Two open barrel ends at a robot arm's elbow need weatherproof caps that come off quickly for service. One cap design should close both, which makes 600 a year.

Measured from the barrel's rim, in mm:

- The barrel is 78 outside. Its bore is 74 for the first 5.4, then narrows over a 0.5 chamfer to 73.
- Two clearance holes for M3 screws go through the barrel's wall, opposite each other, 3.2 in from the rim. The screws' threads have a coat that locks and seals them.
- In one barrel a cable post stands up 3.6 beyond the rim, 12 off the axis. The other holds only cables.
- Another part of the arm swings past, 8.6 beyond the rim.

The cap carries no load but gets knocked against door frames and rubble. Seal it with a 1.5 cord O-ring against rain and dust.

There are 8.6 mm between the rim and the passing arm, and a cable post uses 3.6 of them. I make the cap 7 mm high with a 2 mm crown. It clears the post by 1.4 mm inside and the arm by 1.6 outside. The edge is rounded at 11 mm, so it slides off obstacles.

It is turned from 6061-T6. The skirt reaches 9 mm into the barrel and ends in a pilot of 72.94 mm, which fits the 73 mm bore closely. The O-ring sits there, centred 7.2 mm below the rim in a groove with a 70.6 mm floor. That is deeper than the screw holes, so water that enters by the barrel's holes can't get past it along the bore. It also passes them in the wider part of the bore, where their edges can't cut it. The cap's own holes are tapped right through the skirt and bypass the O-ring, so there the coat on the screws' threads has to seal. Screws whose coat is worn after service must be replaced.

The skirt is 4 mm thick at the pilot and 4.5 at the screws, enough for two M3 threads. They are tapped radially in a jig, and the crown needs no holes at all.

CAD program (CadQuery, mm):

```python
"""Elbow 1 cap."""

import cadquery as cq

BOND = 0.06
LEAD_IN = 0.4
SEAL_LEAD_IN = 0.5
GLAND_W = 2
GLAND_DEPTH = 1.2
CAP_PILOT, CAP_MOUTH, CAP_H, CAP_SCREW_Z, CAP_SEAL_Z, BARREL_WALL = 9, 5.4, 7, -3.2, -7.2, 2.5
BARREL = 78

cap_bore = BARREL - 2 * BARREL_WALL
r, pilot = BARREL / 2, (cap_bore - BOND) / 2

wall = [
    (r - 9, CAP_H),
    (0, CAP_H),
    (0, CAP_H - 2),
    (r - 10, CAP_H - 2),
    (pilot - 4, 1.5),
    (pilot - 4, -CAP_PILOT),
    (pilot - LEAD_IN, -CAP_PILOT),
    (pilot, LEAD_IN - CAP_PILOT),
    (pilot, -CAP_MOUTH),
    (pilot + SEAL_LEAD_IN, -CAP_MOUTH),
    (pilot + SEAL_LEAD_IN, 0),
    (r, 0),
    (r, 1),
]
cap = (
    cq.Workplane("XZ")
    .polyline(wall)
    .radiusArc(wall[0], -11)
    .close()
    .revolve(360, (0, 0, 0), (0, 1, 0))
)

seal_groove = (
    cq.Workplane("XY", origin=(0, 0, CAP_SEAL_Z - GLAND_W / 2))
    .circle(r + 2)
    .circle(cap_bore / 2 - GLAND_DEPTH)
    .extrude(GLAND_W)
)
screw_holes = cq.Workplane("XZ").center(0, CAP_SCREW_Z).circle(3 / 2).extrude(r, both=True)

result = cap.cut(seal_groove).cut(screw_holes)
```
